Please design the half of a knee wrap that sits above the joint. It keeps a lifting suit's straps in place on the thigh.

Heights are along the leg from the sole, and angles from the front. The leg is round, with a radius of 60 mm at 490 mm and 70 mm at 645 mm. At 490 mm your piece is seamed to the lower half, over the sides and back. The kneecap needs free room up to 515 mm, within 30 degrees of the front.

Two elastic tapes, 38 mm wide, hold the wrap up. They come down 40 degrees to each side, to a height of 606 mm, and are sewn on. At the back a flat sleeve for a strap, 23.5 mm wide and 2.6 mm thick, reaches up to 561 mm, between wrap and leg.

The wearer closes it himself, with hook tape, on thighs of different girth. It must not chafe when he squats. 40 a year.

The wrap has to grip without chafing and take hook tape anywhere, so I use a 1.5 mm foam laminate with a loop face. The leg is a cone, so the piece is a curved pattern, laser-cut.

Its ends lap by 60 degrees at the side, about 68 mm, which leaves room for other girths. The outer end stands clear of the inner one by the hook tape's thickness.

The top edge follows what is fastened to it. It rises to about 635 mm where the tapes arrive, so that each gets some 29 mm of lap for its seam. At the front it dips to 612 mm, and at the back to 566 mm, just over the sleeve's end. Less cloth there means less to bunch up in a squat.

The lower edge is the seam at 490 mm, and arches to 520 mm over the kneecap. Across the back the wrap stands 5 mm out, for the sleeve.

The model, in build123d:

```python
"""Upper knee wrap."""

import cmath
import math
from itertools import accumulate
from types import SimpleNamespace
from build123d import *

KNEE = 490
HIP = 896
FRONT, BACK = -90, 90                        # bearings round a section, from +x
CUFF, CALF, LOWER_WRAP, UPPER_WRAP, THIGH = ([(z, r, -r, r, 2) for z, r in rows] for rows in (
    [(130, 33), (230, 37)], [(275, 44), (320, 51), (350, 54)], [(375, 56), (KNEE, 60)], [(KNEE, 60), (645, 70)],
    [(700, 76), (750, 81), (800, 84), (850, 84), (HIP, 79), (930, 64), (955, 38)]))
WEB = 1
LAMINATE = 1.5
PLY = WEB + 0.1                              # room for the hook tape: its thickness and 0.1 to spare
GRIP = 0.3                                   # the wrap presses this far into the leg
LEG_STEP = 20
WRAP_TOP = {0: 606, 10: 612, 30: 636, 50: 634, 70: 606, 110: 582, 150: 568, 180: 565}
ABOVE_KNEECAP = {0: 520, 10: 520, 30: 517, 50: 508, 70: KNEE, 180: KNEE}
DOT_D = 4
WRAP_LAP = (-10, 50)
SLEEVE_RISE = 5


def between(rows, z):
    """The section at height z, on the straight line between its neighbours."""
    a, b = next((pair for pair in zip(rows, rows[1:]) if z <= pair[1][0]), rows[-2:])
    return tuple(u + (v - u) * (z - a[0]) / (b[0] - a[0]) for u, v in zip(a, b))


def grown(rows, side, front=None, back=None):
    front, back = (side if v is None else v for v in (front, back))
    return [(z, a + side, y0 - front, y1 + back, n) for z, a, y0, y1, n in rows]


def rim(row, bearing):
    """The point of a section that faces toward the bearing."""
    z, a, y0, y1, n = row
    q, b = n / (n - 1), (y1 - y0) / 2
    c, s = a * math.cos(math.radians(bearing)), b * math.sin(math.radians(bearing))
    reach = (abs(c) ** q + abs(s) ** q) ** (1 / q)
    return Vector(math.copysign(a * (abs(c) / reach) ** (q - 1), c), (y0 + y1) / 2 + math.copysign(b * (abs(s) / reach) ** (q - 1), s), z)


def skin(rows, bearing, z, lift=0.0):
    """The plane that touches the body at that bearing and height: x runs round it, y up, z outward."""
    a, b = next((pair for pair in zip(rows, rows[1:]) if z <= pair[1][0]), rows[-2:])
    p, q = rim(a, bearing), rim(b, bearing)
    across = Vector(-math.sin(math.radians(bearing)), math.cos(math.radians(bearing)), 0)
    return Plane(p + (q - p) * ((z - p.Z) / (q.Z - p.Z)), across, across.cross(q - p)).offset(lift)


def flipped(v):
    return Vector(-v.X, v.Y, v.Z)


def meet(*planes):
    a, b, c = (p.z_dir for p in planes)
    u, v, w = (p.z_dir.dot(p.origin) for p in planes)
    return (b.cross(c) * u + c.cross(a) * v + a.cross(b) * w) / a.dot(b.cross(c))


def level(edge, bearing):
    """An edge's height: a number, or a table by degrees from the front."""
    return between(sorted(edge.items()), abs((bearing - FRONT + 180) % 360 - 180))[1] if isinstance(edge, dict) else edge


def band(rows, bearings, low, high, lift=0.0, short=0.0):
    """Rungs of a panel that goes round the body, between two edges; its ends stop short of the first and last bearing."""
    bearings = list(bearings)
    faces = [skin(rows, b, rows[0][0], lift(b) if callable(lift) else lift) for b in bearings]
    ends = []
    for k, way in ((0, 1), (-1, -1)):
        foot, head = (skin(rows, bearings[k], r[0]).origin for r in rows)
        ends.append(Plane(foot + faces[k].x_dir * (way * short), z_dir=(head - foot).cross(faces[k].z_dir)))
    cuts = [(faces[0], ends[0], bearings[0]), *((f, g, (a + b) / 2) for f, g, a, b in zip(faces, faces[1:], bearings, bearings[1:])), (faces[-1], ends[1], bearings[-1])]
    return [tuple(meet(f, g, Plane.XY.offset(level(edge, b))) for edge in (high, low)) for f, g, b in cuts]


def steps(first, last, step):
    return [first + k * step for k in range(round((last - first) / step) + 1)]


def straightened(stations):
    """Each station moved along its fold, to where the strap unrolls in one straight line; the ends stay, and are cut square."""
    spots, folds, flat, angles = [s[0] for s in stations], [stations[0][1]], [0j], [0.0]
    for a, b, (_, fold) in zip(spots, spots[1:], stations[1:]):
        way = (b - a).normalized()
        folds.append(fold if fold.dot(folds[-1]) > 0 else -fold)
        heading = angles[-1] + math.acos(way.dot(folds[-2]))
        flat.append(flat[-1] + cmath.rect((b - a).length, heading))
        angles.append(heading - math.acos(way.dot(folds[-1])))
    spots = [p - fold * ((z / flat[-1]).imag / (cmath.rect(1, angle) / flat[-1]).imag) for p, fold, z, angle in zip(spots, folds, flat, angles)]
    for end, beside in ((0, 1), (-1, -2)):
        way = (spots[beside] - spots[end]).normalized()
        folds[end] = (folds[end] - way * way.dot(folds[end])).normalized()
    return list(zip(spots, folds))


def pattern(rungs, thickness, ease=12.0):
    """Rounds each rung into a fold as soft as its neighbours allow, and follows the cloth's two edges through the folds."""
    normals = [(b - a + d - c).cross(c + d - a - b).normalized() for (a, b), (c, d) in zip(rungs, rungs[1:])]
    row = lambda k, n: (*rungs[k], n)
    folds, runs = [], [[row(0, normals[0])]]
    for k in range(1, len(rungs) - 1):
        (left, right), before, after = rungs[k], normals[k - 1], normals[k]
        axis = (right - left).normalized()
        angle = math.atan2(before.cross(after).dot(axis), before.dot(after))
        if abs(angle) < 1e-6:
            folds.append(SimpleNamespace(angle=0.0, setback=0.0, radius=0.0))
            runs[-1].append(row(k, before))
            runs.append([row(k, after)])
            continue
        edges = [[rungs[k + way][s] - rungs[k][s] for s in (0, 1)] for way in (-1, 1)]
        room = min((axis.cross(e).length - 1.1 * thickness) / 2 for pair in edges for e in pair)
        setback = min(room, ease, 400 * math.tan(abs(angle) / 2))
        radius = setback / math.tan(abs(angle) / 2)
        folds.append(SimpleNamespace(angle=angle, setback=setback, radius=radius))
        inward = math.copysign(radius, angle)
        centre = left - before.cross(axis) * setback + before * inward
        drift = [[axis.dot(e) * setback / axis.cross(e).length for e in pair] for pair in edges]
        bend = []
        for f in (0, 0.25, 0.5, 0.75, 1):
            normal = before * math.cos(f * angle) + axis.cross(before) * math.sin(f * angle)
            bend.append((*(centre - normal * inward + axis * (s * (right - left).length + drift[0][s] * (1 - f) ** 2 + drift[1][s] * f * f) for s in (0, 1)), normal))
        runs[-1].append(bend[0])
        runs += [bend, [bend[-1]]]
    runs[-1].append(row(-1, normals[-1]))
    return SimpleNamespace(rungs=rungs, thickness=thickness, normals=normals, folds=folds, runs=runs)


def selvedged(runs, width):
    """A strap's flats and folds, with each row slid along itself so that both edges run straight through the rounded folds too."""
    rows = [runs[0][0], *(row for run in runs for row in run[1:])]
    line = straightened([((left + right) / 2, (right - left).normalized()) for left, right, _ in rows])
    ways = [(b[0] - a[0]).normalized() for a, b in zip(line, line[1:])]
    halves = [fold * (width / 2 / fold.cross(way).length) for (_, fold), way in zip(line, [ways[0], *ways])]
    rows = [(p - half, p + half, row[2]) for (p, _), half, row in zip(line, halves, rows)]
    starts = list(accumulate((len(run) - 1 for run in runs), initial=0))
    return [rows[a:b + 1] for a, b in zip(starts, starts[1:])]


def draped(cut, thickness):
    """The solid of a pattern: flats and rolled folds of one thickness."""
    corners = lambda left, right, n: [left - n * (thickness / 2), right - n * (thickness / 2), right + n * (thickness / 2), left + n * (thickness / 2)]
    faces = [Face(Wire.make_polygon(corners(*row))) for row in (cut.runs[0][0], cut.runs[-1][-1])]
    for run in cut.runs:
        rails = list(zip(*(corners(*row) for row in run)))
        if len(run) == 2:
            faces += [Face(Wire.make_polygon([*a, *b[::-1]])) for a, b in zip(rails, rails[1:] + rails[:1])]
        else:
            rails = [Edge.make_spline(list(r), parameters=list(range(len(r)))) for r in rails]
            faces += [Face.make_surface_from_curves(a, b) for a, b in zip(rails, rails[1:] + rails[:1])]
    return Solid(Shell(faces))


def cloth(rungs, thickness, ease=12.0, dots=(), mirrored=False, width=None):
    """A cloth piece as worn, with dots cut out where planes say. It keeps its pattern for the cutter."""
    if mirrored:
        rungs = [tuple(flipped(p) for p in rung[::-1]) for rung in rungs]
    cut = pattern(rungs, thickness, ease)
    cut.dots, cut.runs = list(dots), selvedged(cut.runs, width) if width else cut.runs
    with BuildPart() as piece:
        add(draped(cut, thickness))
        if dots:
            with Locations(*(d.location for d in dots)):
                Cylinder(DOT_D / 2, 3 * thickness, mode=Mode.SUBTRACT)
    part = piece.part
    part.pattern = cut
    return part


UPPER_IN, LOWER_IN = (grown(rows, -GRIP) for rows in (UPPER_WRAP, LOWER_WRAP))
FLAP_UP = LAMINATE + PLY                     # the wrap's outer end lies on its inner one, with the hook tape between
rows = UPPER_IN
low = ABOVE_KNEECAP
high = WRAP_TOP

first, last = WRAP_LAP
rise = [(first, FLAP_UP), (last, FLAP_UP), (BACK - LEG_STEP, SLEEVE_RISE), (BACK + LEG_STEP, SLEEVE_RISE), (BACK + 4 * LEG_STEP, 0), (last + 360, 0)]

result = cloth(band(rows, steps(first, last + 360, LEG_STEP), low, high, lambda b: LAMINATE / 2 + between(rise, b)[1]), LAMINATE, 40)
```
